Upper body of a static bar, 34 mm wide, 46 mm high, 542 mm between end caps. x runs from mid-length, y back from the centre plane, heights from the lower edge.
- An air rail slides in, hung by its lid: 29.6 × 2 mm, underside at 4.5. Parts below are 21.6 mm wide.
- Wall off the 7 kV strip on the lid (top 8.7 with its fixings); leads pass at both ends.
- Cap screws, 2.9 mm tapping: y ±12.6, height 9.7; y ±11.7, height 40.5.
- Board 272 × 32.7 × 1.6 mm slides in, lower edge 10.9, rear face y 3.6, with a smaller board plugged on its front; the front screws then draw both 3 mm forward.
- Module 160 × 26 × 19 mm on the back wall: centre x 125, underside 18.2, two M3 screws 130 apart.
- Front, height 24.3: receiver x -177, digits -152.5, lamps -133 to -103 (all behind a 0.5 mm filter), keys -74.5, M2 board screws -241.5, -198.5, -47. Jacks: x -220, height 18.8. Fourth screw: x -97.5, height 16.5.
- A 0.3 mm film overlay, 254 × 23 mm, is glued over these, open at jacks, receiver, digits and lamps: centre x -123, height 20.5.
- 5,000 a year.

The section is constant apart from openings, so I extrude it in ABS V0, saw it to 542 mm and mill the rest. Plastic keeps earthed metal away from the strip.

Walls are 2 mm, but only 1 mm behind the groove along each side, in which a middle hanger may grip. Two ledges, 2 mm thick, reach in to 11.3 mm from the centre and carry 3.5 mm of each lid edge, while the 21.6 mm wide parts pass between them. A 1.5 mm partition at height 9 covers the strip almost to its tab. It is notched 14 mm wide at both ends for the leads.

The four screw ports are 2.3 mm across for 2.9 mm tapping screws. Each is open along a slot, so the die needs no closed core there. A 7 mm shelf carries the module, and two small ribs guide the board in.

Windows have rounded corners that a cutter can leave. A 0.5 mm rebate takes a smoked filter over receiver, digits and lamps, and four countersunk holes take the boards' screws.

CAD program (CadQuery, mm):

```python
"""Housing. Its lower edge lies at z = 22 (SEAM_Z): take 22 off a z here for the height given in the brief."""

import cadquery as cq

WALL = 2
PLAY = 0.2
BAR_L, CAP_T = 554, 6
HOUSING_L = BAR_L - 2 * CAP_T
WIDTH = 34
SIDE, INSIDE = WIDTH / 2, WIDTH / 2 - WALL
RAIL_Z, SEAM_Z, EAVE_Z, TOP_Z = 10, 22, 63, 68
RAIL_BEVEL, ROOF_BEVEL, CORNER_R = 6, 5, 4
GROOVE_Z, GROOVE_W, GROOVE_DEEP = 54.5, 4, 1
LEDGE_Y, DECK_Z, DECK_T, RIB_W, RIB_H = 11.3, 31, 1.5, 1.4, 1.8
FLOOR_Z, ROOF_Z = DECK_Z + DECK_T, TOP_Z - WALL
LOW_PORT, HIGH_PORT, PORT_D, PORT_BOSS = (12.6, 31.7), (11.7, 62.5), 2.3, 5.2
PORTS = [(s * y, z) for y, z in (LOW_PORT, HIGH_PORT) for s in (-1, 1)]
NOTCHES, NOTCH_W, NOTCH_R = {-1: 30, 1: 52}, 14, 4  # lengths at each end, where the leads pass the partition
JACK_X = -220
JACK_Z = 40.8
JACK_WINDOW_AT, JACK_WINDOW = (JACK_X, JACK_Z), (32.5, 13, 1.6)
ROW_Z = 46.3
EYE_AT, EYE_D = (-177, ROW_Z), 8
DISPLAY_AT = (-152.5, ROW_Z)
LAMPS, LAMP_D = [(-133 + 10 * i, ROW_Z) for i in range(4)], 3.5
KEYS = [(-92.5 + 12 * i, ROW_Z) for i in range(4)]
KEYS_AT = ((KEYS[0][0] + KEYS[-1][0]) / 2, ROW_Z)
DIGIT_WINDOW, KEY_WINDOW = (28, 13.6, 1.6), (46, 12, 4)  # in the housing; the film flexes over the second
HOUSING_WINDOWS = [(JACK_WINDOW_AT, JACK_WINDOW), (DISPLAY_AT, DIGIT_WINDOW), (KEYS_AT, KEY_WINDOW)]
PEEPHOLES = [(EYE_AT, EYE_D), *[(at, LAMP_D) for at in LAMPS]]
FILTER_AT, FILTER_SIZE, FILTER_T = (-141.3, ROW_Z), (83.6, 13.6, 3), 0.5  # behind the overlay
FILTER_SEAT = (FILTER_SIZE[0] + 2 * PLAY, FILTER_SIZE[1] + 2 * PLAY, FILTER_SIZE[2] + PLAY)
BOARD_T = 1.6
LONG_SPACER = 14
SET_BACK = 3  # the boards slide in this far back; screws under the overlay then draw jacks, digits and keys into their windows
CONTROL_Y = LONG_SPACER + BOARD_T - INSIDE
CONTROL_SCREWS, PANEL_SCREWS = [(JACK_X + s * 21.5, ROW_Z) for s in (-1, 1)], [(-97.5, 38.5), (-47, ROW_Z)]
SCREW_HOLE, SINK_D = 2.4, 4.6
MODULE_X, MODULE_L, MODULE_W, MODULE_H, MODULE_PITCH, MODULE_HOLE = 45, 160, 26, 19, 130, 3.8
CLEAR_Z, SHELF_W = 40.2, 7  # tracks, ground pours and module lie above this, over 10 from the high-voltage bus
MODULE_AT = (MODULE_X + MODULE_L / 2, INSIDE - MODULE_W / 2, CLEAR_Z + MODULE_H / 2)
MODULE_SCREWS = [(MODULE_AT[0] + s * MODULE_PITCH / 2, MODULE_AT[2]) for s in (-1, 1)]
LID_Z = 26.5
PIVOT_Z = 48


def end():
    """The plane of the housing's left end, from which its profiles run."""
    return cq.Workplane("YZ", origin=(-HOUSING_L / 2, 0, 0))


def bar(y, z, width, height):
    """A bar as long as the housing, centred on y and z."""
    return end().center(y, z).rect(width, height).extrude(HOUSING_L)


def section(inset=0, low=RAIL_Z, high=TOP_Z):
    """The outline that housing, rail and caps share, at the housing's length."""
    half = [(SIDE - RAIL_BEVEL, RAIL_Z), (SIDE, RAIL_Z + RAIL_BEVEL), (SIDE, EAVE_Z), (SIDE - ROOF_BEVEL, TOP_Z)]
    outline = end().polyline(half + [(-y, z) for y, z in half[::-1]]).close()
    if inset:
        outline = outline.offset2D(-inset, "intersection")
    solid = outline.extrude(HOUSING_L).edges("|X").fillet(CORNER_R - inset)
    return solid.intersect(bar(0, (low + high) / 2, 2 * WIDTH, high - low))


def grooves():
    """The side grooves, in which a middle hanger may grip."""
    root, top = SIDE - GROOVE_DEEP, GROOVE_Z + GROOVE_W
    return (
        end()
        .polyline([(root, GROOVE_Z + 0.5), (SIDE + 1, GROOVE_Z - 0.5), (SIDE + 1, top), (root, top)])
        .close()
        .extrude(HOUSING_L)
        .mirror("XZ", union=True)
    )


def housing_profile():
    body = section(low=SEAM_Z).cut(section(WALL, FLOOR_Z))
    for z in (FLOOR_Z + RIB_H / 2, ROOF_Z - RIB_H / 2):
        body = body.union(bar(CONTROL_Y + SET_BACK + PLAY + RIB_W / 2, z, RIB_W, RIB_H))  # they guide the control board in
    body = body.union(bar(INSIDE - SHELF_W / 2, CLEAR_Z - DECK_T / 2, SHELF_W, DECK_T))  # the module's shelf
    for y, low, high in ((INSIDE, SEAM_Z, LID_Z - WALL), (LEDGE_Y, SEAM_Z, DECK_Z), (INSIDE, LID_Z, DECK_Z)):
        body = body.cut(bar(0, (low + high) / 2, 2 * y, high - low))  # the manifolds' bay and ledges
    for y, z in PORTS:
        reach = INSIDE - abs(y) + PORT_BOSS / 2
        body = body.union(bar(y / abs(y) * (INSIDE - reach / 2), z, reach, PORT_BOSS))
        body = body.cut(end().center(y, z).circle(PORT_D / 2).extrude(HOUSING_L))
        body = body.cut(bar(y, z + (2 if z < PIVOT_Z else -2), PORT_D / 2, 3))
    return body.intersect(section()).cut(grooves())


def front():
    """The plane of the front face."""
    return cq.Workplane("XZ", origin=(0, -SIDE, 0))


def window(at, size, depth):
    """A rounded opening, sunk from the front face."""
    length, height, radius = size
    return front().center(*at).rect(length, height).extrude(-depth).edges("|Y").fillet(radius)


housing = housing_profile()
for at, size in HOUSING_WINDOWS:
    housing = housing.cut(window(at, size, WALL))
for at, d in PEEPHOLES:
    housing = housing.cut(front().center(*at).circle(d / 2).extrude(-WALL))
housing = housing.cut(window(FILTER_AT, FILTER_SEAT, FILTER_T))
housing = housing.cut(
    cq.Workplane("XZ", origin=(0, SIDE, 0)).pushPoints(MODULE_SCREWS).circle(MODULE_HOLE / 2).extrude(WALL)
)
housing = (
    housing.copyWorkplane(front())
    .pushPoints(CONTROL_SCREWS + PANEL_SCREWS)
    .cskHole(SCREW_HOLE, SINK_D, 90, depth=WALL)
)
for side, length in NOTCHES.items():
    housing = housing.cut(
        cq.Workplane("XY", origin=(side * HOUSING_L / 2, 0, DECK_Z))
        .rect(2 * length, NOTCH_W)
        .extrude(DECK_T + RIB_H)
        .edges("|Z")
        .fillet(NOTCH_R)
    )

result = housing
```
